- Joins a small servo motor to the reducer of a robot's last axis, and centres both in the wrist body.
- Datum: the wrist body's underside; heights upward, into the body.
- Wrist body: a 58 mm bore, 18 mm deep, that opens upward into a room of 72 × 45 mm, and six M4 threads on a 67 mm circle, two of them on the room's long axis.
- Reducer, below: 76 mm flange with a 48 mm locating spigot 3 mm high, and six M4 screws on the same 67 mm circle that reach up into the body. An O-ring in its face needs a flat from 52 to 56 mm diameter.
- Motor, above: 30 mm pilot 2.5 mm high, and two M4 screws on a 46 mm circle. Its body is 40 mm square and 57 mm across the corners, has the screws at two opposite corners, and stands parallel to the room's walls. Its face must be 18 mm from the reducer's.
- A 16 mm hub on the motor's shaft turns in between.
- Up to 74 N·m of tilting from the tool. Grease inside, paint mist outside. 300 a year.

All fits are round and share one axis, so this is a turned part, of 6061 to keep the wrist light. The motor is 57 mm across its corners and the body's bore is 58 mm. Motor and adapter can therefore be screwed together at the bench and pushed in from below as one.

The 18 mm between the two faces divide into a 4 mm flange, clamped between reducer and body, and a 14 mm spigot in the bore. The flange is 76 mm across like the reducer's, and the six reducer screws pass through it, so it needs none of its own. Tilting loads each of them by about 4 × 74 / (6 × 0.067) = 740 N, which is little for an M4.

Recesses 3.5 mm deep take the 30 mm motor pilot and the 48 mm reducer spigot. At the motor's screws 14.5 mm of metal remain, enough for blind M4 threads 9 mm deep, so no grease creeps out along them. The 22 mm bore clears the turning hub by 3 mm all round.

Left bare, two joints would leak: grease could creep from the bore past the motor's face into the wrist body, and paint mist could get in between the flange and the body's underside. Both are therefore set with a thin film of liquid gasket, the motor's at the bench and the flange's just before it is pushed in. The flange's film also covers the ring inside the six screws, because mist can come up through their holes. An anaerobic gasket for machined flanges squeezes out until metal meets metal, so the 18 mm between motor and reducer are kept.

The part in build123d (millimetres):

```python
"""Motor adapter."""

import math
from typing import NamedTuple
from build123d import *

UP = (0, 0, 1)
DOWN = (0, 0, -1)
FRONT = (1, 0, 0)
LEFT = (0, 1, 0)
PITCH = {3: 0.5, 4: 0.7, 5: 0.8, 6: 1, 8: 1.25, 10: 1.5, 12: 1.75}
CLEAR = {3: 3.4, 4: 4.5, 5: 5.5, 6: 6.6, 8: 9, 10: 11, 12: 14}
SUNK_HEAD = 2.24  # ISO 10642, in thread diameters
DRILL_POINT = 0.3  # 118 degrees, in diameters
DRAFT = 1  # degrees, on all sand castings
STOCK = 3  # on cast faces that are machined
LEAD = 0.8  # lead-in chamfer of pilots
PLAY = 0.04
WIDE_PLAY = 0.08


def face(way, x=0, y=0, z=0):
    """The plane through a point that looks along way. Its first axis is x, or y if it looks along x."""
    return Plane((x, y, z), x_dir=LEFT if way[0] else FRONT, z_dir=way)


def polar(radius, angle, u=0, v=0):
    return u + radius * math.cos(math.radians(angle)), v + radius * math.sin(math.radians(angle))


def ring(circle, count, start=0):
    return [polar(circle / 2, start + 360 * k / count) for k in range(count)]


def tangents(circles):
    """Start and end of each straight run of an outline."""
    runs = []
    for (u0, v0, r0), (u1, v1, r1) in zip(circles, circles[1:] + circles[:1]):
        out = math.degrees(math.atan2(v1 - v0, u1 - u0) - math.acos((r0 - r1) / math.hypot(u1 - u0, v1 - v0)))
        runs.append((polar(r0, out, u0, v0), polar(r1, out, u1, v1)))
    return runs


def outline(circles, plane=Plane.XY):
    with BuildSketch(plane) as sketch:
        if len(circles) == 1:
            with Locations(circles[0][:2]):
                Circle(circles[0][2])
        else:
            runs = tangents(circles)
            with BuildLine():
                for (start, end), (following, _) in zip(runs, runs[1:] + runs[:1]):
                    TangentArc(end, following, tangent=Line(start, end) % 1)
            make_face()
    return sketch.sketch


def prism(circles, plane, height, edge=0, draft=DRAFT):
    """A drafted body that stands on plane, with its top edge rounded."""
    with BuildPart() as body:
        extrude(outline(circles), amount=height, taper=draft)
        if edge:
            fillet(body.edges().group_by(Axis.Z)[-1], edge)
    return body.part.moved(plane.location)


def turned(profile, plane=Plane.XY):
    """A round body about the normal of plane, from corners (radius, height) or (radius, height, fillet)."""
    with BuildPart() as body:
        with BuildSketch(Plane.XZ) as section:
            with BuildLine():
                Polyline(*[corner[:2] for corner in profile], close=True)
            make_face()
            for r, h, *radius in profile:
                if radius:
                    fillet(section.vertices().sort_by_distance((r, h, 0))[0], radius[0])
        revolve(axis=Axis.Z)
    return body.part.moved(plane.location)


def chamfered(profile):
    """A turned profile in which corners (radius, height, size) are chamfered."""
    points = []
    for before, (r, h, *size), after in zip(profile[-1:] + profile, profile, profile[1:] + profile[:1]):
        for other in (before, after) if size else ():
            step = Vector(other[0] - r, other[1] - h).normalized() * size[0]
            points.append((r + step.X, h + step.Y))
        points += [] if size else [(r, h)]
    return points


def fit(diameter):
    """The radius of a spigot that goes into a bore of this diameter."""
    return (diameter - (WIDE_PLAY if diameter > 160 else PLAY)) / 2


class Flat(NamedTuple):
    """A milled face or pocket floor: what stands on it within the outline is taken away."""
    name: str
    face: Plane
    outline: list
    height: float = STOCK + 2


class Bore(NamedTuple):
    """A stepped round seat: (diameter, depth) or (diameter, depth, lead-in) from the face inward."""
    name: str
    face: Plane
    steps: list

    def profile(self):
        points, top = [(0, 0)], 0
        for d, depth, *lead in self.steps:
            points += [(d / 2 + lead[0], -top), (d / 2, -top - lead[0])] if lead else [(d / 2, -top)]
            points.append((d / 2, -depth))
            top = depth
        return points + [(0, -top)]

    def floor(self, step=0):
        return self.face.offset(-self.steps[step][1])


class Holes(NamedTuple):
    """Holes for one size of screw or pin. kind: clear, sunk (countersunk), tap, ream or plain; sink: diameter and depth of a counterbore."""
    name: str
    face: Plane
    at: list
    kind: str
    size: float
    depth: float
    sink: tuple = (0, 0)
    fine: float = 0

    def pitch(self):
        return self.fine or PITCH[self.size]

    def drill(self):
        """Diameter and full depth of the drilled hole."""
        if self.kind == "tap":
            return round(self.size - self.pitch() + 0.001, 1), self.depth + 2.5 * self.pitch()
        if self.kind == "ream":
            return round(self.size) - 0.25, self.depth + 1
        return (self.size if self.kind == "plain" else CLEAR[self.size]), self.depth

    def profile(self):
        d, depth = self.drill()
        points = [(0, 0)]
        if self.sink[0]:
            points += [(self.sink[0] / 2, 0), (self.sink[0] / 2, -self.sink[1])]
        if self.kind == "sunk":
            points += [(SUNK_HEAD * self.size / 2, 0), (d / 2, (d - SUNK_HEAD * self.size) / 2)]
        elif self.kind in ("tap", "ream"):
            points += [(self.size / 2, -self.sink[1]), (self.size / 2, -self.depth), (d / 2, -self.depth)]
        else:
            points += [(d / 2, -self.sink[1])]
        return points + [(d / 2, -depth), (0, -depth - DRILL_POINT * d)]

    def seats(self, lift=0):
        """Where the screws' heads bear."""
        return [self.face.location * Pos(u, v, lift - self.sink[1]) for u, v in self.at]


def machine(*features):
    """Cuts the features out of the part that is being built."""
    cuts = []
    for feature in features:
        if isinstance(feature, Flat):
            cuts.append(prism(feature.outline, feature.face, feature.height, draft=0))
        elif isinstance(feature, Bore):
            cuts.append(turned(feature.profile(), feature.face))
        else:
            hole = turned(feature.profile())
            cuts += [hole.moved(seat) for seat in feature.seats(feature.sink[1])]
    add(cuts, mode=Mode.SUBTRACT)


class Servo(NamedTuple):
    """A housed AC servo motor with brake and encoder. Its flange face is z = 0 and its shaft points up."""
    rating: str
    size: float
    pilot: float
    pilot_h: float
    circle: float
    screw: int
    flange_t: float
    stator_l: float
    brake_l: float
    encoder_l: float
    encoder_d: float
    shaft_d: float
    shaft_l: float
    key: float
    cable: float
    grams: int
    screws: int = 4
    nose: float = 2  # how far the plug stands past its socket, in cable diameters

    def holes(self):
        return ring(self.circle, self.screws, 45)

    def outlet(self):
        """Where the cable leaves the plug, along y."""
        return Vector(max(self.size / 2 - 0.7 * self.cable, self.encoder_d / 2 + 0.8 * self.cable), self.nose * self.cable, -self.stator_l - self.brake_l - self.encoder_l / 2)

    def end_screw(self):
        return 6 if self.shaft_d > 12 else 3


FLANGE_MOTOR = Servo("100 W, 0.32 N m, 3000 rpm, brake 0.32 N m", 40, 30, 2.5, 46, 4, 5, 56, 26, 16, 24, 8, 25, 3, 6, 640, screws=2, nose=0.6)
TWIST_FLANGE = 76
TWIST_SPIGOT = 48
TWIST_CASE_HOLES = ring(67, 6)
ADAPTER_T, ADAPTER_SPIGOT, ADAPTER_H = 4, 58, 14
ADAPTER_BORE, ADAPTER_RECESS = 22, 3.5
# The faces toward the motor and the wrist body are set with liquid gasket, which isn't drawn
ADAPTER = chamfered([(TWIST_SPIGOT / 2, -ADAPTER_T, 0.5), (TWIST_FLANGE / 2, -ADAPTER_T, 0.3), (TWIST_FLANGE / 2, 0, 0.3), (fit(ADAPTER_SPIGOT), 0), (fit(ADAPTER_SPIGOT), ADAPTER_H, LEAD),
                     (FLANGE_MOTOR.pilot / 2, ADAPTER_H, 0.5), (FLANGE_MOTOR.pilot / 2, ADAPTER_H - ADAPTER_RECESS), (ADAPTER_BORE / 2, ADAPTER_H - ADAPTER_RECESS),
                     (ADAPTER_BORE / 2, ADAPTER_RECESS - ADAPTER_T), (TWIST_SPIGOT / 2, ADAPTER_RECESS - ADAPTER_T)])
ADAPTER_HOLES = Holes("reducer screws", face(DOWN, z=-ADAPTER_T), TWIST_CASE_HOLES, "clear", 4, ADAPTER_T + 1)
ADAPTER_TAPS = Holes("motor screws", face(UP, z=ADAPTER_H), FLANGE_MOTOR.holes(), "tap", 4, 9)

with BuildPart() as adapter:
    add(turned(ADAPTER))
    machine(ADAPTER_HOLES, ADAPTER_TAPS)

result = adapter.part
```
